We need 300 front arms a year for a quadcopter whose propellers hang under the arms. Datum: the root, midway between two clamp screws; x outward, z up from the underside of the lower centre plate.

Two 2 mm plates hold the root, at z 0 to 2 and 14 to 16. Both have a slot 3.1 x 5.1 mm centred at x = -6.6, and a notch 5.1 wide, open outward from x = 4.95. The screws press the plates on the arm with 1,000 N.

The motor's axis is at x = 90.5. A 2 mm motor plate lies under the arm with its lower face at z = 18; its forks, 5.1 wide, straddle the arm beyond 9.75 mm each way from the axis. A clamp bears down at z = 27 on up to 8 mm of length.

The motor, 27.9 across, pushes up with 20 N. The propeller draws air down past the arm. The arm points sideways and 25° forward. Crashes come from ahead.

The slots call for 5 mm sheet standing on edge, which also shades little of the propeller's air. I rout it from 7075-T6, which bends before it breaks, with the grain along the span.

Between the plates the arm is 12 mm deep, less 0.8 mm at each corner relief. That 10.4 mm section carries 20 × 86 / 90 mm³ = 19 MPa, so thrust is no problem and the depth is there for stiffness and knocks. Beyond the root the arm cranks up and runs out 12 mm deep, from z = 18 to 30.

A tenon and a heel fit the plates, with 0.4 mm lead-ins for assembly. At the motor, a notch 19.6 mm long takes the motor plate from below, and a seat 8 mm long takes the clamp from above. No hole weakens the arm.

The tip runs nearly 5 mm past the motor's bell and turns down in front of its base, so a knock along the arm meets its tip before the motor. A knock from ahead comes at 65° to the arm, and there the tip is no guard: a flat obstacle meets the bell nearly 4 mm before it. Such a knock also bends the arm mostly across its 5 mm, where the root has only 10.4 × 5² / 6 = 43 mm³. After a crash from ahead, check that the arm is straight and the bell runs free before the next flight.

The part in build123d (millimetres):

```python
"""Front arm, drawn lying flat: y is the height above the lower centre plate's underside, and z runs through the arm's thickness."""

from build123d import *

PLATE_T = 2
ARM_T = 5  # set to the sheet as measured; the plates' slots and forks must be 0.1 wider
RELIEF_R = 0.8  # corner reliefs for a 1.5 cutter
LEAD_IN = 0.4
GAP = 12
TOP_Z = PLATE_T + GAP
DECK_Z = TOP_Z + PLATE_T
FRONT = (18, -30.2, -25, 90.5)
TENON_X, TENON_L = -6.6, 3
HEEL_X, HEEL_END = 5, 8.7
ARM_UNDER = 18
CRANK_UNDER = [(20.4, 11.4, 8), (35.4, ARM_UNDER, 10)]
CRANK_OVER = [(13.4, 25, 2), (HEEL_X, 17)]
FRONT_KNEE = (25.4, 30, 6)
HOOK_X = 14.4
FRONT_TIP = [(HOOK_X, 13), (15, 13), (19, 19.4, 2), (16, 24.6, 8), (8, 30, 2)]
PAD_SEAT_L = 19.6
CROWN_SEAT_L, CROWN_SEAT_Z = 8, 27
PAD_TOP = ARM_UNDER + PLATE_T


def outline(points):
    """A polygon through (x, y) or (x, y, corner radius)."""
    corners = [p[:2] for p in points]
    if sum(a[0] * b[1] - a[1] * b[0] for a, b in zip(corners, corners[1:] + corners[:1])) < 0:
        corners.reverse()
    with BuildSketch(mode=Mode.PRIVATE) as shape:
        Polygon(*corners, align=None)
        for x, y, radius in (p for p in points if len(p) == 3):
            fillet(shape.vertices().sort_by_distance((x, y, 0))[0], radius)
    return shape.sketch


def arm_sketch(length, knee, tip):
    """An arm's side: tenons and heel at the root, the crank, the seats for motor plate and bracket, the hook."""
    back, shoulder = TENON_X - TENON_L / 2, TENON_X + TENON_L / 2
    blank = outline([(back, 0), (HEEL_END, 0), *CRANK_UNDER, (length + HOOK_X, ARM_UNDER, RELIEF_R),
                     *[(length + x, *rest) for x, *rest in tip], knee, *CRANK_OVER, (HEEL_X, DECK_Z), (back, DECK_Z)])
    seats = [((shoulder + HEEL_X) / 2, HEEL_X - shoulder, PLATE_T, Align.MAX),  # battery plate
             ((shoulder + HEEL_X) / 2, HEEL_X - shoulder, TOP_Z, Align.MIN),  # top plate
             (length, PAD_SEAT_L, PAD_TOP, Align.MAX),
             (length, CROWN_SEAT_L, CROWN_SEAT_Z, Align.MIN)]  # bracket
    with BuildSketch(mode=Mode.PRIVATE) as shape:
        add(blank)
        for x, width, floor, way in seats:
            with Locations((x, floor)):
                Rectangle(width, 2 * PLATE_T, align=(Align.CENTER, way), mode=Mode.SUBTRACT)
                with GridLocations(width - 2 * RELIEF_R, 0, 2, 1):
                    Circle(RELIEF_R, mode=Mode.SUBTRACT)
        entries = [(x, z) for x in (back, shoulder) for z in (0, DECK_Z)] + [(HEEL_X, 0)] + [(length + way * PAD_SEAT_L / 2, ARM_UNDER) for way in (1, -1)]
        chamfer([shape.vertices().sort_by_distance((x, z, 0))[0] for x, z in entries], LEAD_IN)
    return shape.sketch


blank = arm_sketch(FRONT[3], FRONT_KNEE, FRONT_TIP)
with BuildPart() as arm:
    extrude(blank, ARM_T, dir=(0, 0, 1))

result = arm.part
```
